We need a holder for the radio on a drone's tube frame. The radio is a plain plastic cylinder, 42 mm across and 215 mm long, and weighs 130 g. It stands upright beside a vertical frame tube 25 mm across.

Take the tube's axis as datum. The radio's axis is parallel to it and 42 mm away. Two holders share the radio, 95 mm apart in height.

A hard landing at 3 g puts about 2 N on each. The radio works outdoors from -20 to 45 °C and sends at 2.4 GHz, so keep metal away from it. Both cylinders can be threaded in from an end during assembly, and the radio then stays for good. We build 24 holders a year.

Both cylinders can be threaded in, so two closed rings do the job with no screws or hinge. They are bonded to tube and radio.

I print the clip in PA12 from powder. It is clear of metal, and two dozen a year need no tool.

The bores are 25.3 and 42.3 mm, which leaves 0.3 mm for adhesive. The tube's ring has a 2.85 mm wall and the radio's 2.35 mm. A web 14 mm wide joins them, with 8.2 mm of solid nylon between the bores.

The clip is 14 mm tall. With two of them 95 mm apart, the radio can't tilt, so neither needs a long bore. At 2 N the web is hardly loaded. The whole clip is one flat outline of constant height.

The part in FreeCAD (millimetres):

```python
"""Radio clip."""

import FreeCAD as App
import Part
from FreeCAD import Vector

BOND = 0.3
TUBE_D = 25
SLEEVE_D = 31
RADIO_D = 42
RADIO_OFF = 42
SHELL = 2.5


def make_radio_clip():
    tube_pos = Vector(0, 0, -7)
    radio_pos = Vector(RADIO_OFF, 0, -7)

    sleeve = Part.makeCylinder(SLEEVE_D / 2, 14, tube_pos)
    bridge = Part.makeBox(RADIO_OFF, 14, 14, Vector(0, -7, -7))
    ring = Part.makeCylinder(RADIO_D / 2 + SHELL, 14, radio_pos)
    radio = Part.makeCylinder((RADIO_D + BOND) / 2, 14, radio_pos)
    tube = Part.makeCylinder((TUBE_D + BOND) / 2, 14, tube_pos)

    part = sleeve.multiFuse([bridge, ring])
    return part.cut(radio).cut(tube).removeSplitter()


result = make_radio_clip()
Part.show(result)
```
